Each right-hand motor pad of our quadcopter needs a piece that it lands on and that guards the pad's outer tips. Datum: motor axis and ground, with the arm arriving from -x.

The pad is 3 mm thick, its underside 6 mm up. Two outer horns point at ±45° and end square, 11.2 mm from the axis. The motor on top is 19.9 mm across and must seat on the bare pad. Two M2 motor screws enter from below at ±45°, 4.5 to 6.4 mm from the axis; their 3.5 mm heads must also bear on the pad. A third screw, at -135° and 4.5 or 6 mm out, is free to hold your part. A 1.5 mm brace lies under the pad on the arm side, as far as the axis.

The 250 g craft may land on one foot. Motors reach 80 °C. Two per craft, 600 a year, no moulds, rigid stocked materials only.

A rigid foot can't be stretched over the horns, so it is offered from below, 1.5 mm too far out, and slid home. The pocket is the pad's outline swept over that travel, with 0.25 mm of play. Such an undercut suits powder printing, and PA12 is tough and stands the motor's heat.

Small caps hook over the horn tips. They begin 10.2 mm from the axis, just outside the motor, and the rim between them stays 0.3 mm below the pad's top, so the motor seats on the bare pad. Nearly 4 mm of nylon lies beyond each tip as a guard.

Below, a heel within 11.3 mm of the axis reaches the ground. Slots 4.05 mm wide pass the outer screws' heads up to the pad. A tongue 1.2 mm thick runs inwards under the brace to the third screw, which stops the foot sliding off again. Its holes match both motor circles.

CAD program (FreeCAD, mm):

```python
"""Right motor foot. Guard and landing foot round a pad's two outer horns, for the right-hand arms. The motor axis is the z axis, the floor z = 0."""

import math
import FreeCAD as App
import Part
from FreeCAD import Vector

ARM_T = 3
PLATE_T = 1.5                       # the brace under the pad
SKIN = 1.2                          # sole of the foot, under the pad
Z_ARM = 6                           # underside of the arms: the height of the feet
Z_BOTTOM = Z_ARM - PLATE_T
Z_MIDDLE = Z_ARM + ARM_T
M2_CLEAR = 2.2
HEAD_ROOM = 3.8                     # passes an M2 button head
PLAY = 0.25                         # between a printed face and what it passes or holds
REAR_OFFSET = -0.5
NECK_W = 7
MOTOR_D = 19.9                      # 1404 outrunner
MOTOR_R = (4.5, 6)                  # M2 motor patterns: 9 mm circle, 12 mm circle
SLOT_END = 6.4                      # outer centre of a pad's slots
SLOT_ANGLES, BRACE_ANGLE = (45, -45), -135      # the two outer motor screws, and the inner one, which takes the brace
CUSP_R = 0.2                        # between the inner screw's two holes
HORN = 9.5                          # corners of the pad's star
WAIST = 6.3                         # valleys of the star
HORN_END = 11.2                     # the outer horns are cut square inside the feet
BACK_NECK = -7
FOOT_EDGE = 0.3                     # the inner face, beyond the motor axis
FOOT_OUTLINE = [(FOOT_EDGE, -8.2, 0.6), (5.6, -10, 3), (9.9, -11.9, 1.7), (12, -9.7, 1.7), (9.6, -5.2, 3), (7.6, 0, 1),
                (9.6, 5.2, 3), (12, 9.7, 1.7), (9.9, 11.9, 1.7), (5.6, 9.8, 3), (FOOT_EDGE, 7.8, 0.6)]
CAP_R = MOTOR_D / 2 + PLAY          # the caps begin outside the motor
CAP_T, CAP_EDGE = 1.2, 0.5
RIM_DROP = 0.3                      # the motor seats on the pad, clear of the rim
HEEL_R, HEEL_EDGE = 11.3, 0.6
FOOT_SLIDE = 1.5                    # a rigid foot is offered from below and slid home by this much
TONGUE_T, TONGUE_R, TONGUE_ROOT = 1.2, 2.7, (1.5, 0)    # takes the brace screw and its washer

X, Z = Vector(1, 0, 0), Vector(0, 0, 1)


def rounded(corners):
    """A face of straight sides with a radius at each corner (x, y, radius)."""
    points = [Vector(x, y, 0) for x, y, radius in corners]
    bends = []
    for i, (x, y, radius) in enumerate(corners):
        corner = points[i]
        before = (points[i - 1] - corner).normalize()
        after = (points[(i + 1) % len(points)] - corner).normalize()
        half = before.getAngle(after) / 2
        reach = radius / math.tan(half)
        middle = corner + (before + after).normalize() * (radius / math.sin(half) - radius)
        bends.append((corner + before * reach, middle, corner + after * reach))
    edges = []
    for i, (start, middle, end) in enumerate(bends):
        if corners[i][2]:
            edges.append(Part.Arc(start, middle, end).toShape())
        edges.append(Part.LineSegment(end, bends[(i + 1) % len(bends)][0]).toShape())
    return Part.Face(Part.Wire(edges))


def polar(radius, angle):
    return Vector(radius * math.cos(math.radians(angle)), radius * math.sin(math.radians(angle)), 0)


def slot(a, b, width):
    """A slot between the centres of its two ends."""
    along = (b - a).normalize() * (width / 2)
    side = Vector(-along.y, along.x, 0)
    return Part.Face(Part.Wire([
        Part.LineSegment(a - side, b - side).toShape(),
        Part.Arc(b - side, b + along, b + side).toShape(),
        Part.LineSegment(b + side, a + side).toShape(),
        Part.Arc(a + side, a - along, a - side).toShape()]))


def radial_slots(width):
    """Slots for a pad's two outer screws, which span the motor patterns."""
    return [slot(polar(MOTOR_R[0], angle), polar(SLOT_END, angle), width) for angle in SLOT_ANGLES]


def brace_holes():
    """A round hole on each motor pattern. They run into each other, but the screw doesn't pass the waist, so the brace can't slide"""
    half = (MOTOR_R[1] - MOTOR_R[0]) / 2
    hole_r = M2_CLEAR / 2
    beside = math.sqrt((hole_r + CUSP_R) ** 2 - half ** 2)
    # The holes run smoothly into the cusps
    share = hole_r / (hole_r + CUSP_R)
    u, v = half * (1 - share), beside * share
    holes = Part.Face(Part.Wire([
        Part.Arc(Vector(u, -v, 0), Vector(half + hole_r, 0, 0), Vector(u, v, 0)).toShape(),
        Part.Arc(Vector(u, v, 0), Vector(0, beside - CUSP_R, 0), Vector(-u, v, 0)).toShape(),
        Part.Arc(Vector(-u, v, 0), Vector(-half - hole_r, 0, 0), Vector(-u, -v, 0)).toShape(),
        Part.Arc(Vector(-u, -v, 0), Vector(0, CUSP_R - beside, 0), Vector(u, -v, 0)).toShape()]))
    holes.translate(Vector(MOTOR_R[0] + half, 0, 0))
    holes.rotate(Vector(0, 0, 0), Z, BRACE_ANGLE)
    return holes


def outer_horns(beside):
    """Corners of a pad from its front valley round both outer horns to the back of its neck."""
    def cut(start, way):
        share = (HORN_END * math.sqrt(2) - start[0] - way * start[1]) / (2 * HORN - start[0] - way * start[1])
        return start[0] + share * (HORN - start[0]), start[1] + share * (way * HORN - start[1])

    front, valley, back = (0, -WAIST), (WAIST, 0), (BACK_NECK, beside + NECK_W / 2)
    return [front, cut(front, -1), cut(valley, -1), valley, cut(valley, 1), cut(back, 1), back]


outline, screw_at = rounded(FOOT_OUTLINE), polar(MOTOR_R[1], BRACE_ANGLE)
rim, top = Z_MIDDLE - RIM_DROP, Z_MIDDLE + CAP_T

# The pocket is the pad swept over the way that the foot slides
front, tip_1, tip_2, valley, tip_3, tip_4, back = outer_horns(REAR_OFFSET)
behind = [(u - FOOT_SLIDE, v) for u, v in (tip_4, back, front, tip_1)]
points = [Vector(u, v, 0) for u, v in behind + [tip_1, tip_2, valley, tip_3, tip_4]]
pocket = Part.Face(Part.makePolygon(points + points[:1])).makeOffset2D(PLAY)

# heel, sole, rim and caps
piece = outline.extrude(Vector(0, 0, top))
piece = piece.makeFillet(CAP_EDGE, [e for e in piece.Edges if e.CenterOfMass.z > top - 0.01])

# room for the motor, which rounds the caps' inner edges
room = rounded([(0, rim, 0), (CAP_R, rim, 0), (CAP_R, top, CAP_EDGE), (HORN_END, top, 0), (HORN_END, top + 1, 0), (0, top + 1, 0)])
room.rotate(Vector(0, 0, 0), X, 90)
room.translate(Vector(0, -CAP_R, 0))
room = room.extrude(Vector(0, 2 * CAP_R, 0))
for angle in SLOT_ANGLES:
    piece = piece.cut(room.rotated(Vector(0, 0, 0), Z, angle))

# the heel is round under the sole, with a bevelled edge
around = Part.Face(Part.makePolygon([
    Vector(HEEL_R - HEEL_EDGE, 0, 0), Vector(HEEL_R + 5, 0, 0), Vector(HEEL_R + 5, 0, Z_ARM - SKIN),
    Vector(HEEL_R, 0, Z_ARM - SKIN), Vector(HEEL_R, 0, HEEL_EDGE), Vector(HEEL_R - HEEL_EDGE, 0, 0)]))
piece = piece.cut(around.revolve(Vector(0, 0, 0), Z, 360))

piece = piece.cut(pocket.extrude(Vector(0, 0, ARM_T + PLAY)).translated(Vector(0, 0, Z_ARM)))

# tongue
tongue = slot(Vector(*TONGUE_ROOT, 0), screw_at, 2 * TONGUE_R).extrude(Vector(0, 0, TONGUE_T))
piece = piece.fuse(tongue.translated(Vector(0, 0, Z_BOTTOM - TONGUE_T))).removeSplitter()

piece = piece.cut(brace_holes().extrude(Vector(0, 0, Z_BOTTOM)))
for head_slot in radial_slots(HEAD_ROOM + PLAY):        # the outer motor screws' heads pass, and seat on the pad
    piece = piece.cut(head_slot.extrude(Vector(0, 0, Z_ARM)))

result = piece.removeSplitter()
Part.show(result)
```
